An idler gear in a robot's wrist runs on a 20 × 42 × 16 double-row ball bearing, and this part holds the bearing's inner ring to the casting. From the wrist's middle plane outward, the casting's wall has a 16 mm reamed hole through it and a machined face at 62 mm, on which the bearing stands. Nothing may stick out inward of 50 mm, where the hand swings, or outward of 80 mm, where the next part begins. The idler has a lip of 38 mm bore just outside the bearing. Two meshes push the idler the same way, with 3.1 kN together at peak, at 70 mm. The part itself stands still, in grease; 400 are wanted yearly.

Held at one end only, the pin is a short cantilever. The 3.1 kN act 8 mm from the wall, so the 16 mm stem sees 25 N m, and 25,000 / 402 mm³ = 62 MPa. Tempered 42CrMo4 has plenty in hand and needs no hardening, because nothing turns on the pin itself.

The stem is 12 mm long and 0.025 mm over its hole, so it is pressed in and ends at 50 mm. The 20 mm part is 0.01 mm under the bearing's bore, which lets the ring slide on by hand before the pin goes home.

A 26 mm head, 1.5 mm thick, traps the ring against the casting. It stands clear inside the idler's 38 mm lip, which turns round it, and stops at 79.5 mm, half a millimetre below the next part. All three diameters are turned in one chucking from bar, so they run true to each other.

The part in CadQuery (millimetres):

```python
"""Idler pin."""

import cadquery as cq

TIGHT = 0.05  # the pin's stem is half this much over its hole
SNUG = 0.01  # and its bearing seat is this much under the ring's bore

LEG_INSIDE = 50
LEG_FACE = 80
IDLER_SEAT = 62

edge = 0.5
seat_end = IDLER_SEAT + 16
end = LEG_FACE - 0.5

stem = (
    cq.Workplane("XY", origin=(0, 0, LEG_INSIDE))
    .circle((16 + TIGHT / 2) / 2)
    .extrude(IDLER_SEAT - LEG_INSIDE)
    .faces("<Z")
    .chamfer(edge)
)
seat = (
    cq.Workplane("XY", origin=(0, 0, IDLER_SEAT))
    .circle((20 - SNUG) / 2)
    .extrude(seat_end - IDLER_SEAT)
    .faces("<Z")
    .chamfer(edge)
)
head = (
    cq.Workplane("XY", origin=(0, 0, seat_end))
    .circle(26 / 2)
    .extrude(end - seat_end)
    .faces("<Z or >Z")
    .chamfer(edge)
)

result = stem.union(seat).union(head)
```
